A drone's swashplate tilts on a steel ball, and needs a socket that two pieces can form. Take the ball's centre as datum.

The ball is 27 mm across. Its spherical surface ends 7.1 mm above and below the centre, where it runs into a 23 mm tube. One end of that tube has a 25.6 mm foot, which must pass through the socket during assembly. The swashplate's ring has a 31 mm bore with a shoulder 4 mm below the centre, and is open at the top, 5.75 mm above it.

The ring tilts up to 8° each way, in quick small corrections, but doesn't spin. Both servos pushing together load the ball with 120 N along the mast. Rain gets in, and nobody will grease it often. 300 pieces a year.

Splitting the socket at the ball's equator makes both pieces alike and lets them close round the ball from either side. Each is a ring 4 mm high, which fits the depth down to the shoulder.

That height settles two more things. The mouth comes out at 25.85 mm, so the 25.6 mm foot passes. And the seat covers the ball to 17° from the equator while the ball's surface reaches 32°, so the 8° of tilt never runs the seat off the ball.

The spherical radius is 13.53 mm, 0.03 more than the ball's, for free movement with little play. Along the mast the seat offers about 50 mm², so 120 N makes 2.4 MPa. The outside is 30.97 mm, to leave a film for retaining compound in the ring.

Phosphor bronze runs on steel with little lubrication and doesn't rust. The whole shape is round and is turned from bar.

CAD program (CadQuery, mm):

```python
"""Ball seat."""

import math
import cadquery as cq

BOND = 0.03
SWASH_BALL_R, SEAT_OD, SEAT_H = 13.5, 31, 4

SEAT_BALL_R = SWASH_BALL_R + 0.03
SEAT_ARC = math.asin(SEAT_H / SEAT_BALL_R)
SEAT_R = (SEAT_OD - BOND) / 2
CHAMFER = 0.3

result = (
    cq.Workplane("XZ")
    .moveTo(SEAT_BALL_R, 0)
    .lineTo(SEAT_R - CHAMFER, 0)
    .lineTo(SEAT_R, CHAMFER)
    .lineTo(SEAT_R, SEAT_H - CHAMFER)
    .lineTo(SEAT_R - CHAMFER, SEAT_H)
    .lineTo(SEAT_BALL_R * math.cos(SEAT_ARC), SEAT_H)
    .threePointArc(
        (SEAT_BALL_R * math.cos(SEAT_ARC / 2), SEAT_BALL_R * math.sin(SEAT_ARC / 2)),
        (SEAT_BALL_R, 0),
    )
    .close()
    .revolve(360, (0, 0, 0), (0, 1, 0))
)
```
